- Core of a driven wheel on an indoor towing vehicle. Urethane is moulded onto it to make a tread 150 in diameter and 40 wide.
- Datum: the shaft axis and the hub's inner face, which seats on a sprocket boss 36 in diameter.
- Shaft: 20 mm, ending 21 from the datum face. A 6 × 6 key stands 2.5 out of it and has 12 mm of straight length inside the hub.
- An M8 screw with washers, 32 across and 15.5 high in all, clamps the hub axially. It must not stand out past the tread.
- Loads: 255 N radial, 12 N m peak torque.
- The tread has to run true to the shaft.
- Needed: 400 a year.

Tread, bore and seat must be concentric, so the hub is turned, from a sawn disc of 6061 in two chuckings. At 400 a year a casting would still need the same turning.

The outside is 134, which leaves 8 mm of urethane. The web is 22 thick, 1 more than the shaft's reach, so the end screw clamps the hub and not the shaft. Beyond the web a recess 122 wide and 18 deep hides the 15.5 of screw and washers, and leaves a 6 mm rim under the tread.

Peak torque puts 12 / 0.010 = 1,200 N on the key. Over 2.5 × 12 mm that is 40 MPa, well within 6061. The keyway is broached, 6 wide and 2.8 deep.

Six 24 mm holes on an 80 circle take out 0.16 kg. They leave 16 between them and 18 to the bore.

CAD program (CadQuery, mm):

```python
"""Wheel hub."""

import cadquery as cq

WHEEL_D = 150
WHEEL_W = 40
TYRE = 8
HUB_D = WHEEL_D - 2 * TYRE
HUB_LONG = 22
SHAFT_D = 20
KEY_W = 6

HUB_RIM, HUB_HOLE_D = HUB_D / 2 - 6, 24
HUB_PROFILE = [
    (SHAFT_D / 2 + 0.5, 0),
    (HUB_D / 2, 0),
    (HUB_D / 2, WHEEL_W),
    (HUB_RIM + 1, WHEEL_W),
    (HUB_RIM, WHEEL_W - 1),
    (HUB_RIM, HUB_LONG + 2),
    (HUB_RIM - 2, HUB_LONG),
    (SHAFT_D / 2 + 0.5, HUB_LONG),
    (SHAFT_D / 2, HUB_LONG - 0.5),
    (SHAFT_D / 2, 0.5),
]


def keyway(bore, length):
    depth = bore / 2 + 2.8
    return cq.Workplane("XY").moveTo(depth / 2, 0).rect(depth, KEY_W).extrude(length)


hub = cq.Workplane("XZ").polyline(HUB_PROFILE).close().revolve(360, (0, 0), (0, 1))
holes = cq.Workplane("XY").polarArray(40, 30, 360, 6).circle(HUB_HOLE_D / 2).extrude(HUB_LONG)

result = hub.cut(keyway(SHAFT_D, HUB_LONG)).cut(holes)
```
